Each leg of a pool robot's carrying handle is a hollow moulding, open on its outer side, with a foam float trapped inside. This part closes that opening and gives the leg its outer face. Measured from the handle's hinge pin, the opening runs from 9 below to about 257 above; it is some 38 wide at mid-leg and about 85 across the bulge near the top. The leg offers a screw seat 224 from the robot's middle plane, at 140 above the pin and 2 to the rear, for a 3.5 mm screw driven from the inner side. It also has a 4 mm hole, 8 deep from the same plane, at 46 above the pin. Hands and pool walls knock against it in sun and chlorinated water. For this hand, 30,000 a year.

With one screw alone the long cover could turn until it touched the rim, so a 3.9 mm peg reaches 6 mm into the leg's lower hole and stops it. The screw still has 0.25 of play to each side in its own 4 mm hole, which lets the bulge shift by 0.5, more than the gap, so the cover is centred in the rim while the screw is tightened. The screw enters a boss 7 mm across from inside the handle, and none shows outside.

That boss can't carry the cover alone: a push of 20 N at the bulge, 96 above the screw, would put 1.9 N m on it, or 59 MPa beside its screw hole, and ASA yields at about 45. So the cover has a lip, 1 thick and reaching 2 outward from its edge, that lies over the end of the leg's rim with 0.2 to spare. A push at the bulge closes that gap and goes straight into the leg's wall. Even if 10 mm of the lip took all 20 N at its tip, it would bend to only 24 MPa. The lip runs all round, so that a push at the foot finds the rim too and the edge has no jog. About 0.9 of the rim still shows outside it, and by that strip the cover is centred.

The cover is a 2.5 mm skin that follows the leg's curve. It lies inside the leg's rim with a gap of about 0.3, from 0.23 at the rear of the bulge to 0.34 at mid-leg, and stands 1.2 proud of it. That step makes a clean edge and hides small differences in height between the two mouldings.

ASA keeps its colour in the sun and takes knocks. It is injection moulded in a polished tool, since this face is the one people see. Boss and peg both point inward along the draw, so the mould needs no slides, and the edge leans by 0.3°, enough for so short an edge. A parallel peg would drag in the mould over its 14 mm, so this one tapers by 0.6° a side, from 3.9 at the mouth of the leg's hole to 3.8 at its tip.

The part in CadQuery (millimetres):

```python
"""Near handle shell."""

import math
import cadquery as cq

GAP = 0.3  # seams between covers
DRAFT = 1
LONG_DRAFT = 0.6  # deep walls, posts and gear teeth
PILOT = {2.9: 2.3, 3.5: 2.8, 4.2: 3.3}  # thread-forming screws
HANDLE_SIDE = [(1, -11.6), (-10, -7.3), (-15.6, 5), (-20.5, 49), (-22.5, 107), (-21.5, 167), (-19.5, 195), (-16, 216), (-6, 236), (8.5, 248), (34.5, 256), (60, 260), (72, 257), (81, 248),
               (86, 236), (81, 226), (62, 213), (44, 198), (33.5, 181), (26.5, 155), (20.5, 97), (18, 39), (17, 5), (12, -7.3)]
HANDLE_FLANK = [(-45, 213), (0, 225), (50, 235), (110, 240), (170, 238), (225, 233), (290, 218)]  # (z, y) of its outer face
HANDLE_WRAP = [(-55, 12), (-20, 1.8), (0, 0), (25, 1.5), (50, 6), (70, 15), (85, 29), (100, 49), (115, 73)]  # (x, how far that face falls back)
HANDLE_WALL = 2.5
HANDLE_Y = 245
SHELL_SCREW, SHELL_SCREW_Y, SHELL_PEG, SHELL_PEG_Y = (2, 140), 221.5, (0, 46), 224
SHELL_LIP_W, SHELL_LIP_T = 2, 1  # the leg's rim ends 1.2 under the shell's face


def lean(depth, draft=DRAFT):
    return abs(depth) * math.tan(math.radians(draft))


def inset(points, depth, closed=False):
    """The same line, moved to its left."""
    line = [cq.Vector(*p) for p in points]
    before = (line[-1:] if closed else line[:1]) + line[:-1]
    after = line[1:] + (line[:1] if closed else line[-1:])
    moved = []
    for a, p, b in zip(before, line, after):
        way = sum((step.normalized() for step in (p - a, b - p) if step.Length), cq.Vector()).normalized()
        moved.append((p.x - way.y * depth, p.y + way.x * depth))
    return moved


def boss(y, spot, d, height, draft=DRAFT):
    """A round post that narrows as it rises along y from its place at (x, z)."""
    x, z = spot
    return cq.Solid.makeCone(d / 2, d / 2 - lean(height, draft), height, cq.Vector(x, y, z), cq.Vector(0, 1, 0))


def pilot(y, spot, screw, depth):
    """Drafted hole for a thread-forming screw."""
    return boss(y, spot, PILOT[screw] + 0.15, depth, LONG_DRAFT)


def handle_prism(depth, y0, y1, faces):
    """The handle's side outline drawn out along y; it narrows toward the grip for draft."""
    steps = [0]
    for a, b in zip(HANDLE_SIDE, HANDLE_SIDE[1:] + HANDLE_SIDE[:1]):
        steps.append(steps[-1] + math.dist(a, b) ** 0.75)
    wires = []
    for y in (y0, y1):
        side = inset(HANDLE_SIDE, -depth - lean(HANDLE_Y - 15 - y, LONG_DRAFT), True)
        loop = cq.Edge.makeSpline([cq.Vector(x, y, z) for x, z in side], periodic=True, parameters=steps)
        cuts = [loop.paramAt(k / faces) for k in range(faces + 1)]
        wires.append(cq.Wire.assembleEdges([loop.trim(u0, u1) for u0, u1 in zip(cuts, cuts[1:])]))
    return cq.Workplane(obj=cq.Solid.makeLoft(wires, True))


def handle_flank(depth):
    """All that lies inside the handle's outer face, or so deep under it."""
    wrap = inset([(x, -fall) for x, fall in HANDLE_WRAP], -depth)
    wires = [
        cq.Workplane("XY", origin=(0, 0, z))
        .spline([(x, y + fall) for x, fall in wrap])
        .lineTo(wrap[-1][0], -20)
        .lineTo(wrap[0][0], -20)
        .close()
        .val()
        for z, y in HANDLE_FLANK
    ]
    return cq.Workplane(obj=cq.Solid.makeLoft(wires))


def handle_shell_stock():
    """All inside the rim of a handle half that lies outside the shell's hollow, with lip, screw boss and peg."""
    seat = SHELL_SCREW_Y + HANDLE_WALL
    stock = handle_prism(HANDLE_WALL + GAP, 150, HANDLE_Y + 10, 12).cut(handle_flank(HANDLE_WALL))
    # a lip all round, which bears on the end of the leg's rim
    lip = handle_prism(HANDLE_WALL + GAP - SHELL_LIP_W, 150, HANDLE_Y + 10, 12).cut(handle_flank(SHELL_LIP_T))
    return (
        stock.union(lip)
        .union(cq.Workplane(obj=boss(seat, SHELL_SCREW, 7, 18, -DRAFT)))
        .cut(cq.Workplane(obj=pilot(seat, SHELL_SCREW, 3.5, 12.5)))
        .union(cq.Workplane(obj=boss(SHELL_PEG_Y - 6, SHELL_PEG, 3.9 - 2 * lean(6, LONG_DRAFT), 20, -LONG_DRAFT)))  # 3.9 at the mouth of the leg's hole
    )


def make_handle_shell():
    return handle_shell_stock().intersect(handle_flank(0))


piece = make_handle_shell()

result = piece.mirror("XZ")
```
